This part ties a caster to the bottom shelf and to the post above it, at each corner of a service cart. Zero is the underside of the shelf's corner.

- The corner is 36 x 54 mm at zero and 52 mm high. Its flat oval passage narrows from 30.5 x 48.5 mm to 29.4 x 47.4 mm at the top. The part is driven in from below.
- The post starts at +52 mm, with a flat oval bore of 29 x 47 mm, up to 0.3 mm off. An ST5.5 screw enters through its wall at +78 mm, from either broad side.
- A threaded steel insert takes the caster's stem: a hexagon 19 mm across flats for 24 mm, then 18 mm round, 41 mm long in all, with a groove. Its mouth lies at -4 mm and must touch the caster's washer before anything else does.
- The caster pushes up with 745 N, 36 mm off its axis.
- 80,000 a year.

Weight reaches the caster through this part, so it gets a flange under the corner: 34 x 52 mm and 2.5 mm thick. The steel insert stands 1.5 mm proud of it, so the stem tightens on metal and the plastic does not creep under the clamp.

The plug is moulded in glass-filled PP round the insert. A 26 mm sheath covers the hexagon's corners by 2 mm and its flats by 3.5 mm. The upward push bears on the hexagon's area, 745 / 313 = 2.4 MPa. Its offset adds 27 N·m of bending, to be tested.

The body has the passage's taper and wedges in it with crush ribs 0.3 mm oversize. Above, 41 mm enters the post: a body 0.6 mm under the bore, the same kind of ribs, and a lead-in. The screw's boss is open at both sides.

Outside the sheath and the boss, the plug is cored to 3 mm fins round a 3 mm web.

CAD program (CadQuery, mm):

```python
"""Caster plug."""

from math import cos, radians, tan
import cadquery as cq

post_w, post_d = 32, 50
post_wall = 1.5
core_draft = 0.6
bore_w = post_w - 2 * post_wall
flat = post_d - post_w
block_w, block_h = 36, 52
wall = 3
end_l = 41
lead = 3
lead_angle = 20
end_play, socket_play = 0.6, 0.2  # of a plug's body in a tube and in a block
grip, crush_r, crush_l = 0.3, 0.75, 10  # over its crush ribs a plug is larger than its bore by the grip
plug_rib, plug_cell_w, plug_step = 3, 16, block_h / 4
socket_w = bore_w + grip + 0.1 + 2 * block_h * tan(radians(core_draft))  # its narrow top passes a plug's end
screw_z = 2 * plug_step
pilot_d = 4.3
boss_d = 11.5
flange_t, sheath_d, insert_z = 2.5, 26, -4
insert_d, insert_l, insert_af, insert_hex_l = 18, 41, 19, 24
groove_d, groove_z, groove_w = 16, 28, 3


def oval(w, z, h, taper=0):
    """A flat oval prism, long in y, from height z; it narrows away from there."""
    return cq.Workplane("XY", origin=(0, 0, z)).slot2D(w + flat, w, 90).extrude(h, taper=taper)


def ribbed(form, w, length, taper):
    """A length of plug for a bore of width w: cored from both sides to fins round a web, with six crush ribs at each end of its seat."""
    cells = int((length + lead) / plug_step)
    # The cores are drawn at their wide outer ends and narrow towards the web
    spread = 2 * post_w * tan(radians(core_draft))
    cores = (
        cq.Workplane("ZY", origin=(wall / 2 + post_w, 0, cells * plug_step / 2))
        .rarray(plug_step, plug_cell_w + plug_rib, cells, 3)
        .rect(plug_step - plug_rib + spread, plug_cell_w + spread)
        .extrude(post_w, taper=core_draft)
    )
    part = form.cut(cores).cut(cores.mirror("YZ"))

    tip = crush_r / tan(radians(30))
    rib = (
        cq.Workplane("XZ")
        .polyline([(0, 0), (0, crush_l), (-crush_r, crush_l - tip), (-crush_r, tip)])
        .close()
        .revolve(360, (0, 0), (0, 1))
    )
    ribs = (
        rib.union(rib.translate((0, 0, length - crush_l)))
        .rotate((0, 0, 0), (0, 1, 0), -taper)
        .translate(((w + grip) / 2 - crush_r, 0, 0))
    )
    for side in (90, 270):
        for angle in (-87, 0, 87):
            part = part.union(
                ribs.rotate((0, 0, 0), (0, 0, 1), angle)
                .translate((flat / 2, 0, 0))
                .rotate((0, 0, 0), (0, 0, 1), side)
            )
    return part


def plug_end():
    """An end with a lead-in. Its screw boss reaches the tube's wall and is open at both sides, so that it fits either way round."""
    seat = end_l - lead
    form = oval(bore_w - end_play, 0, seat).union(oval(bore_w - end_play, seat, lead, lead_angle))
    boss = (
        cq.Workplane("YZ", origin=(0, 0, screw_z))
        .circle(boss_d / 2)
        .extrude(bore_w / 2, both=True, taper=core_draft)
    )
    pilot_l = post_w / 2
    pilot_r = pilot_d / 2
    mouth_r = pilot_r + pilot_l * tan(radians(core_draft))
    pilot = (
        cq.Workplane("XZ", origin=(0, 0, screw_z))
        .polyline([(-pilot_l, 0), (-pilot_l, mouth_r), (0, pilot_r), (pilot_l, mouth_r), (pilot_l, 0)])
        .close()
        .revolve(360, (0, 0), (1, 0))
    )
    return ribbed(form, bore_w, seat, 0).union(boss).cut(pilot)


# A taper that wedges in the corner block, between a foot and a head
bottom, top = -flange_t, block_h + end_l
envelope = (
    cq.Workplane("YZ", origin=(0, 0, (bottom + top) / 2))
    .rect(2 * post_d, top - bottom)
    .extrude(post_w, both=True, taper=core_draft)
)
plug = (
    oval(block_w - 2, 0, -flange_t)
    .union(ribbed(oval(socket_w - socket_play, 0, block_h, core_draft), socket_w, block_h, core_draft))
    .union(plug_end().translate((0, 0, block_h)))
    .intersect(envelope)
)

# A blind M12 nut: its hexagon takes the spanner's torque and its groove the pull
groove = (
    cq.Workplane("XY", origin=(0, 0, groove_z))
    .circle(insert_d)
    .circle(groove_d / 2)
    .extrude(groove_w)
)
insert = (
    cq.Workplane("XY")
    .polygon(6, insert_af / cos(radians(30)))
    .extrude(insert_hex_l)
    .union(cq.Workplane("XY").circle(insert_d / 2).extrude(insert_l))
    .cut(groove)
)

# Moulded round its insert, which stands proud of the flange so that the stem tightens on steel
sheath = cq.Workplane("XY").circle(sheath_d / 2).extrude(3 * plug_step)
result = plug.union(sheath).cut(insert.translate((0, 0, insert_z)))
```
